A fitter must be able to shift a prosthetic thigh socket at least 10 mm forward over the leg, clamp it, and trust that it can't slide off. The socket's base has a rail underneath: a head 42 mm wide and 6.6 mm high under a neck 36 mm wide, 42.5 mm long, with square ends and a pocket in its underside whose rear wall is 4 mm thick. Taking the socket axis and base level as zero, the rail's underside is at −12.9 mm and its rear end 36 mm behind. Below sits a 51 mm square plate with M6 screws on a 36 mm square, which stand 7 mm out of its face. Its face leans 11.5° to the rail, and its centre is 37.6 mm behind and 16.8 mm below zero. The load is 1,470 N at that lean, with up to 145 Nm fore and aft. Annual quantity: 1,500.

The piece is a wedge that turns the 11.5° between plate and rail into metal, with a T-slot on top for the rail. I mill it from 7075 and anodise it: at full forward shift 30 mm of rail is left in the slot, so 145 Nm puts at least 4.8 kN on the lips. Their fatigue is to be tested.

The slot has 0.1 mm of play each side under lips 4.5 mm thick. On the set screws' side the tapped holes cut 1.4 mm into the lip from below and leave 3.1 mm over each screw, so that lip is the one to watch in the fatigue test. Three M8 set screws clamp the rail from one side. At full forward shift only two of them still reach it. At 6 Nm each pushes with about 3.7 kN, so friction of 0.15 on both flanks then holds some 2.2 kN against 1,470 × sin 11.5° = 293 N from the weight.

The slot's rear corners have a radius of 8.2 mm and stop the rail's square corners after 2 mm backward. A hole in the slot's floor takes a pin that stands in the rail's pocket and stops it after 12 mm forward.

The model, in FreeCAD:

```python
"""Sliding adapter. A wedge that flexes the socket; the base slides fore and aft in its T-slot, and three set screws clamp it, at 6 N m with thread locker."""

import math

import FreeCAD as App
import Part
from FreeCAD import Vector


def tan(degrees):
    return math.tan(math.radians(degrees))


SIDES = (-1, 1)  # outer side, inner side; +x points to the heel
DOME_BACK = 10
PLATE_CENTRE = 95.5
PLATE_SIZE = 50
PLATE_HOLES = 36
SOCKET_AT, SOCKET_LEAN = (-33.5, 0, 109.5), 11.5
SLIDER_FRONT, SLIDER_TOP, SLIDER_NOSE, SLIDER_HALF, SLIDER_WAIST, SLIDER_EDGE = -6.5, -1.7, -16, 29.5, 42, 0.8
RAIL_UNDER, RAIL_SHOULDER, RAIL_HALF, RAIL_NECK_HALF, SLOT_END = -12.9, -6.3, 21, 18, 45
SHIFT = (-2, 12)
SHIFT_PIN_D = 4
RAIL_WALL = 4
SLIDER_SCREWS, SLIDER_SCREW_LEVEL = [0.5 + 15.3 * k for k in range(3)], -8.8
BASE_HALF = 36


def mirrored(points):
    """Points on the +v side, then the same on the -v side on the way back."""
    return points + [(u, -v) for u, v in reversed(points) if v]


def prism(points, along):
    """A closed outline, extruded."""
    return Part.Face(Part.makePolygon(points + points[:1])).extrude(along)


def drilled(at, along, d, depth, pitch=0, thread=0):
    """The room that a drill and tap take. d: a thread's major diameter; depth: of the full diameter; thread: tapped length."""
    r, core = d / 2, (d - pitch) / 2
    step = [(r, thread), (core, thread)] if pitch else []
    points = [(0, -1), (r, -1), *step, (core, depth), (0, depth + core / tan(59))]
    section = [Vector(u, 0, v) for u, v in points]
    room = Part.Face(Part.makePolygon(section + section[:1])).revolve(Vector(0, 0, 0), Vector(0, 0, 1), 360)
    room.Placement = App.Placement(at, App.Rotation(Vector(0, 0, 1), along))
    return room


PLATE_SCREWS = [(x * PLATE_HOLES / 2, y * PLATE_HOLES / 2) for x in SIDES for y in SIDES]
SOCKET_ON_STACK = App.Placement(Vector(*SOCKET_AT), App.Rotation(Vector(0, 1, 0), SOCKET_LEAN))
SLIDER_SEAT = SOCKET_ON_STACK.inverse() * App.Placement(Vector(0, 0, PLATE_CENTRE - DOME_BACK), App.Rotation())
SEAT_NORMAL = SLIDER_SEAT.Rotation.multVec(Vector(0, 0, 1))
SLIDER_THREADS = [drilled(SLIDER_SEAT.multVec(Vector(x, y, 0)), SEAT_NORMAL, 6, 11 if x < 0 else 16, 1, 9.5 if x < 0 else 14.5) for x, y in PLATE_SCREWS]
SLIDER_SET_HOLES = [drilled(Vector(x, -SLIDER_HALF, SLIDER_SCREW_LEVEL), Vector(0, 1, 0), 8, 13.5, 1.25, 11) for x in SLIDER_SCREWS]
SLOT_PLAY, SLOT_CORNER = 0.1, 8.2
SHIFT_PIN_X = BASE_HALF - RAIL_WALL - SHIFT[1] - SHIFT_PIN_D / 2  # the pin stands in the rail's pocket, so that the socket can't slide off
SHIFT_PIN_HOLE = drilled(Vector(SHIFT_PIN_X, 0, RAIL_UNDER), Vector(0, 0, -1), SHIFT_PIN_D, 10)


def slot(half, height):
    """Room for the rail, open to the front, with round corners at the rear."""
    room = Part.makeBox(SLOT_END + 20, 2 * half, height, Vector(-20, -half, RAIL_UNDER))
    corners = [e for e in room.Edges if e.CenterOfMass.x > SLOT_END - 0.01 and e.BoundBox.ZLength > 1 and e.BoundBox.YLength < 0.01]
    return room.makeFillet(SLOT_CORNER, corners)


front, rear = (SLIDER_SEAT.multVec(Vector(x, 0, 0)) for x in (-PLATE_SIZE / 2, PLATE_SIZE / 2 + 0.5))

# side view
side = [(SLIDER_FRONT, SLIDER_TOP), (SLIDER_FRONT, SLIDER_NOSE), (front.x, front.z), (rear.x, rear.z), (rear.x, SLIDER_TOP)]
wedge = prism([Vector(x, -40, z) for x, z in side], Vector(0, 80, 0))

# top view, with round corners
plan = mirrored([(rear.x, PLATE_SIZE / 2), (SLIDER_WAIST, SLIDER_HALF), (SLIDER_FRONT, SLIDER_HALF)])
block = prism([Vector(x, y, -30) for x, y in plan], Vector(0, 0, 40))
for x, radius in ((rear.x, 4), (SLIDER_FRONT, 2)):
    corners = [e for e in block.Edges if e.BoundBox.ZLength > 1 and abs(e.CenterOfMass.x - x) < 0.01]
    block = block.makeFillet(radius, corners)

adapter = block.common(wedge).removeSplitter()
adapter = adapter.makeChamfer(SLIDER_EDGE, [e for e in adapter.Edges if abs(e.CenterOfMass.z - SLIDER_TOP) < 0.001])
adapter = adapter.cut(slot(RAIL_HALF + SLOT_PLAY, RAIL_SHOULDER + SLOT_PLAY - RAIL_UNDER))
adapter = adapter.cut(slot(RAIL_NECK_HALF + SLOT_PLAY, 20))
for hole in [*SLIDER_THREADS, *SLIDER_SET_HOLES, SHIFT_PIN_HOLE]:
    adapter = adapter.cut(hole)

result = adapter.removeSplitter()
Part.show(result)
```
